The lid of a small toy drum, on which two beaters fall in turn. It should dress the drum's front like a marching drum. Datum: the drum's axis, at the height of the cup's rim; forward is away from the robot.

- Cup: 21.6 mm diameter at the rim, cut off flat behind the axis, at 6.6 mm by the rim and 6.8 mm by the foot.
- Two sockets in the cup for 3 mm round pegs, 2.5 mm ahead and 5 mm to each side. Their seats are 2.2 mm below the rim, and they are 3.1 mm deep. A lead-in widens each mouth to 3.7 mm, and three ribs inside, 0.15 mm tight on the diameter, grip the peg.
- The bar that carries the drum, with its cheeks, rises through the rim. It fills the room from the flat back to 1.7 mm behind the axis, 4 mm to each side. The drum's clip, which holds the bar between the cheeks, rises there too and reaches further forward, to 1.4 mm behind the axis.
- The beaters land 5.3 mm ahead and 7.8 mm to each side, at about 0.4 m/s. The struck surface must lie 1.1 mm above the rim.
- Fitted and removed by hand, 40 N at most.
- 100,000 a year.

The lid is a 1.1 mm ABS disc of 23.8 mm diameter, so its face lies at the height the beaters need. They land 9.4 mm from the axis, 2.5 mm inside the edge.

The back is cut flat like the cup's, but 6.8 mm behind the axis, so it stands 0.2 mm past the cup at the rim. A notch 8.6 mm wide reaches to 1.2 mm behind the axis and clears the bar's cheeks by 0.3 mm at each side and 0.5 mm in front. The clip comes nearer, to 0.2 mm from the notch's front.

Two posts hold it. Each has a shoulder that meets the socket's seat and a 3 mm peg, 2.8 mm long, that goes in. The shoulder is 3.8 mm wide and overlaps the seat by only 0.05 mm all round, so it is the disc, lying on the cup's rim, that carries the beats. The posts are cored from below, so that the skin above them sinks less. Their walls are still 1.4 mm thick under the 1.1 mm skin, and 1.6 mm of plastic lies over each core, so a faint mark may show on the struck face.

For looks, six pointed flaps, 3.5 mm high, hang round the outside of the cup.

The underside is the parting face, with the flaps and posts in the core. The struck face stays free of parting lines, and the gate is at the front edge.

The model, in OpenSCAD:

```openscad
// Drum top.

$fn = 96;

CORE_DRAFT = 0.6;
LEAD_IN = 0.3;
DRUM_BACK = 6.8;
SKIN_D = 23.8;
SKIN_T = 1.1;
CUP_D = 21.6;
SPIKE_ANGLES = [31, 64, 97];
SPIKE_W = 3.8;
SPIKE_H = 3.5;
NOTCH_W = 8.6;
NOTCH_TO = -1.2;
POST_AT = [2.5, 5];
POST_D = 3;
POST_SHOULDER = 2.2;
POST_L = 5;

eps = 0.01;

// The room of a drafted hole that goes up from z = 0 and ends at the size d.
module cored(d, depth) {
    translate([0, 0, -eps])
        cylinder(h = depth + eps, r1 = d / 2 + (depth + eps) * tan(CORE_DRAFT), r2 = d / 2);
}

// The outside of the skin and, drafted below it, of the spikes.
module outside() {
    low = SPIKE_H + eps;
    rotate_extrude()
        polygon([
            [0, -low],
            [SKIN_D / 2 - low * tan(CORE_DRAFT), -low],
            [SKIN_D / 2, 0],
            [SKIN_D / 2, SKIN_T],
            [0, SKIN_T]
        ]);
}

// The skin's plan, cut off at the back and notched; the outside trims its rim.
module plate() {
    linear_extrude(SKIN_T + eps)
        difference() {
            translate([-DRUM_BACK, -SKIN_D / 2 - 1])
                square([DRUM_BACK + SKIN_D / 2 + 1, SKIN_D + 2]);
            translate([NOTCH_TO - SKIN_D, -NOTCH_W / 2])
                square([SKIN_D, NOTCH_W]);
        }
}

// The spikes, rooted in the skin, with the drafted room of the cup inside them.
module spikes() {
    root = SKIN_T / 2;
    root_w = SPIKE_W / 2 + root * (SPIKE_W / 2 - 0.25) / SPIKE_H;
    low = SPIKE_H + 1;
    high = root + eps;
    inner = CUP_D / 2 + 0.03;
    difference() {
        for (a = SPIKE_ANGLES, way = [1, -1])
            rotate(way * a)
                translate([CUP_D / 2 - 1, 0, 0])
                    rotate([90, 0, 90])
                        linear_extrude(3)
                            polygon([
                                [root_w, root],
                                [-root_w, root],
                                [-0.25, -SPIKE_H],
                                [0.25, -SPIKE_H]
                            ]);
        translate([0, 0, -low])
            cylinder(
                h = low + high,
                r1 = inner + low * tan(CORE_DRAFT),
                r2 = inner - high * tan(CORE_DRAFT)
            );
    }
}

// A round post with a drafted shoulder, a lead-in at its end and a cored hole.
module post() {
    r = POST_D / 2;
    difference() {
        rotate_extrude()
            polygon([
                [0, -POST_L],
                [r - LEAD_IN, -POST_L],
                [r, -POST_L + LEAD_IN],
                [r, -POST_SHOULDER],
                [r + 0.4, -POST_SHOULDER],
                [r + 0.45, 0],
                [r + 0.45, eps],
                [0, eps]
            ]);
        translate([0, 0, -POST_L])
            cored(1.1, POST_L - 0.5);
    }
}

union() {
    intersection() {
        outside();
        union() {
            plate();
            spikes();
        }
    }
    for (way = [1, -1])
        translate([POST_AT[0], way * POST_AT[1], 0])
            post();
}
```
